Curved inserts reduce the bore of a pipe clamp in steps. Each 1200 mm insert needs two seats on its inside to which the next smaller insert is fixed. Please design the seat.

Datum is the middle of its inner face, 600 mm from the pipe axis. Nothing may stand further in, as 1200 mm pipe lies there. The insert's two side cheeks are 120 mm apart inside.

The smaller insert arrives with a flat pad, 50 mm wide round the bore and 120 mm along the pipe. Two M12 screws come through it, 22 mm either side of the datum along the pipe, and reach 20 mm past its face. On one of each smaller insert's two pads, a 10 mm dowel at the datum stands out 12 mm; it only holds the insert while the screws are started.

At full push each seat carries 7.7 kN along the pipe. Wet, sandy sites. 960 a year.

A flat plate between the cheeks does this: 50 × 120 mm, matching the pad, and 12 mm thick. That thickness gives the M12 screws one diameter of thread, and they come out 8 mm at the back, so no hole can bottom. If friction were lost, each screw would carry 3.9 kN in shear, or 46 MPa on its 84 mm².

The middle hole is 11 mm. The dowel then has 0.5 mm all round, enough to find its way in without fighting the screws over position. It goes right through, so sand falls out instead of packing under the dowel.

At 960 a year the outline and the middle hole are laser-cut from S355 in one pass. The threaded holes are finished after the plate is welded between the cheeks, so weld heat and spatter cannot spoil them. Paint follows.

CAD program (FreeCAD, mm):

```python
"""Anchor plate."""

import FreeCAD as App
import Part
from FreeCAD import Vector

PLATE = 10
STOUT = 12
RING_W = 140
SPAN = RING_W - 2 * PLATE  # between the cheeks
SEAT_W, SEAT_SCREWS = 50, [(0, -22), (0, 22)]
PEG_HOLE = 11

length = SPAN
t = STOUT

plate = Part.makeBox(SEAT_W, length, t, Vector(-SEAT_W / 2, -length / 2, 0))
holes = [Part.makeCylinder(12 / 2, t + 2, Vector(x, y, -1)) for x, y in SEAT_SCREWS]
holes.append(Part.makeCylinder(PEG_HOLE / 2, t + 2, Vector(0, 0, -1)))
plate = plate.cut(holes)

result = plate
Part.show(result)
```
